Two M6 bolts hold the rear of a survey aircraft's wing down on its pod. This part takes their pull into the pod. Datum: midway between the bolts, x forward.

Requirements:
- Bolts at 76 mm each side. Their nuts are pushed in from below and have barrels 7.7 mm across and 7.7 mm long.
- The wing rests on the top face through two hard pads, 16 mm across, round the bolts.
- A tail load can pull each bolt up with 500 N.
- The pod's sides, 1.5 mm ABS, stand about 114 mm each side at the rear and 116 mm at the front. The firewall's face is 39 mm behind the bolts.
- Keep clear of everything over 50 mm ahead of the bolts, where hands reach in from the wing.
- 100 a year, as light as the load allows.

The pull has to spread into thin pod sides and the firewall, so the part is a plate that reaches all three and is bonded along its edges. It is laser-cut from 9 mm plywood. That thickness also swallows the 7.7 mm barrels of the nuts, which sit in 8 mm holes.

The plate runs from the firewall to 30 mm ahead of the bolts, about 69 mm in all, and widens slightly forward with the pod.

A slot of 90 x 32 mm between the bolts takes out about 16 g. It leaves 37 mm of section. If the firewall carried nothing, each bolt would bend the plate with 500 N x 39 mm = 19.5 N m, or 39 MPa at the slot. The firewall's bond lowers this. Birch plywood of 9 mm breaks at about 45 MPa along its face grain, but at about 32 MPa across it. So the plate must be cut from birch plywood with the face grain running from one pod side to the other.

CAD program (build123d, mm):

```python
"""Wing plate."""

import math
from bisect import bisect
from functools import cache
from typing import NamedTuple
from build123d import *

class Panel(NamedTuple):
    root: float  # chords
    tip: float
    sweep: float  # of the leading edge
    length: float
    thick: float  # shares of the chord
    camber: float
    hinge: float
    wall: float
    edge: float  # half the trailing edge's thickness, at the root


GLUE = 0.12
CENTRE = Panel(394, 394, 0, 496, 0.13, 0.04, 0.815, 1.2, 1.2)
WING_Z = 492
WING_BOLT_X, WING_BOLT_Y = -352, 76
WING_SEAT_T = 3
POD = [(-400, 118, 532, 268, 358, 11, 5.5), (-300, 121, 532, 262, 358, 11, 5.5), (-150, 123, 532, 257, 358, 11, 5.5), (-60, 124, 532, 254, 358, 11, 5.5),
       (0, 125, 526, 252, 358, 6.5, 5.3), (60, 127, 521, 250, 358, 3.8, 5), (150, 128, 520, 247, 358, 2.9, 4.8), (300, 129, 520, 244, 354, 2.8, 4.4),
       (420, 125, 518, 240, 348, 2.7, 3.9), (520, 114, 505, 238, 341, 2.55, 3.4), (600, 96, 478, 242, 336, 2.4, 2.9), (660, 73, 441, 255, 332, 2.25, 2.5),
       (700, 47, 399, 275, 330, 2.1, 2.2), (722, 26, 366, 296, 329, 2, 2), (733, 0, 328, 328, 328, 2, 2)]
REAR, NOSE = POD[0][0], POD[-1][0]
POD_WALL = 1.5
POD_DRAFT = 0.03  # sides, top and belly lean in from their middles
FIREWALL_T = 9
PLATE_T = 9


def facing(origin, z, x=None):
    return Plane(origin, x_dir=x, z_dir=z).location


def point(place, x=0, y=0, z=0):
    return (place * Pos(x, y, z)).position


def solve(function, low, high):
    """Where a function passes zero between two values."""
    for _ in range(40):
        middle = (low + high) / 2
        low, high = (middle, high) if (function(middle) > 0) == (function(low) > 0) else (low, middle)
    return low


def smooth(knots, values, u):
    """A curve through the values that never overshoots them."""
    rates = [(b - a) / (v - t) for a, b, t, v in zip(values, values[1:], knots, knots[1:])]
    slopes = [rates[0], *(2 * p * q / (p + q) if p * q > 0 else 0 for p, q in zip(rates, rates[1:])), rates[-1]]
    k = min(max(bisect(knots, u) - 1, 0), len(rates) - 1)
    h = knots[k + 1] - knots[k]
    t = (u - knots[k]) / h
    return (1 + 2 * t) * (1 - t) ** 2 * values[k] + t * (1 - t) ** 2 * h * slopes[k] + t * t * (3 - 2 * t) * values[k + 1] + t * t * (t - 1) * h * slopes[k + 1]


def squarish(turn, fullness):
    c, s = math.cos(turn), math.sin(turn)
    r = (abs(c) ** fullness + abs(s) ** fullness) ** (-1 / fullness)
    return r * c, r * s


def plate(outline, thickness):
    """A flat piece, half its thickness each side of z = 0."""
    with BuildPart() as sheet:
        extrude(Pos(0, 0, -thickness / 2) * outline, amount=thickness, dir=(0, 0, 1))
    return sheet.part


WING = Pos(0, 0, WING_Z)


def chord(p, y):
    return p.root + (p.tip - p.root) * y / p.length


def foil_point(p, y, s, side, inset=0.0):
    def on_skin(u):
        t = u * u
        half = 5 * p.thick * (0.2969 * u - 0.126 * t - 0.3516 * t ** 2 + 0.2843 * t ** 3 - 0.1036 * t ** 4)  # NACA four-digit section
        mean = p.camber * (1 - ((t - 0.4) / (0.4 if t < 0.4 else 0.6)) ** 2)
        return Vector(-p.sweep * y / p.length - t * chord(p, y), y, (mean + side * (half + t * p.edge / p.root)) * chord(p, y))

    root = math.sqrt(s)
    run = (on_skin(root + 1e-5) - on_skin(root - 1e-5)).normalized()
    return on_skin(root) + Vector(-run.Z, 0, run.X) * (inset * side)


def foil_z(p, x, y, side, inset=0.0):
    return foil_point(p, y, solve(lambda s: foil_point(p, y, s, side, inset).X - x, 0, 1.05), side, inset).Z


def on_skin(p, x, y, side, inset=0.0):
    """Tangent to the skin, with z upward."""
    front, back = (Vector(x + d, y, foil_z(p, x + d, y, side, inset)) for d in (1, -1))
    run = (front - back).normalized()
    return facing((front + back) / 2, (-run.Z, 0, run.X), run)


UNDER_PAD = Pos(0, 0, CENTRE.wall + 0.08)


@cache
def pod_row(x):
    knots = [-math.sqrt(NOSE - row[0]) for row in POD]
    return [smooth(knots, [row[i] for row in POD], -math.sqrt(NOSE - x)) for i in range(1, 7)]


def pod_point(x, turn, inset=0.0):
    """turn: 0 on the left side's widest line, a quarter turn on top."""
    if inset:
        along = pod_point(x + 0.01, turn) - pod_point(x - 0.01, turn)
        around = pod_point(x, turn + 0.001) - pod_point(x, turn - 0.001)
        return pod_point(x, turn) + along.cross(around).normalized() * inset
    half, top, bottom, mid, above, below = pod_row(x)
    high, fullness = (top - mid, above) if math.sin(turn) > 0 else (mid - bottom, below)
    u, v = squarish(turn, fullness)
    return Vector(x, half * u * (1 - POD_DRAFT * (math.hypot(v, 0.1) - 0.1)), mid + high * v * (1 - POD_DRAFT * (math.hypot(u, 0.1) - 0.1)))


def on_pod(x, z):
    """On the left side's skin: z outward, x upward."""
    turn = solve(lambda t: pod_point(x, t).Z - z, -1.2, 1.2)
    outward = pod_point(x, turn) - pod_point(x, turn, 1)
    return facing(pod_point(x, turn), outward, outward.cross(Vector(0, 0, 1)).cross(outward))


WING_PLATE_AT = WING * on_skin(CENTRE, WING_BOLT_X, 0, -1) * UNDER_PAD * Pos(0, 0, -WING_SEAT_T - PLATE_T / 2)

back, front = REAR + FIREWALL_T - WING_BOLT_X + 0.25, 30
edge = [(x, on_pod(q.X, q.Z).position.Y - POD_WALL - GLUE) for x in (back, front) for q in [point(WING_PLATE_AT, x, 0, PLATE_T / 2)]]
with BuildSketch() as outline:
    Polygon(*[(x, -y) for x, y in edge], *edge[::-1], align=None)
    with Locations((0, WING_BOLT_Y), (0, -WING_BOLT_Y)):
        Circle(4, mode=Mode.SUBTRACT)
    with Locations(((back + front) / 2, 0)):
        SlotOverall(90, 32, rotation=90, mode=Mode.SUBTRACT)

result = plate(outline.sketch, PLATE_T)
```
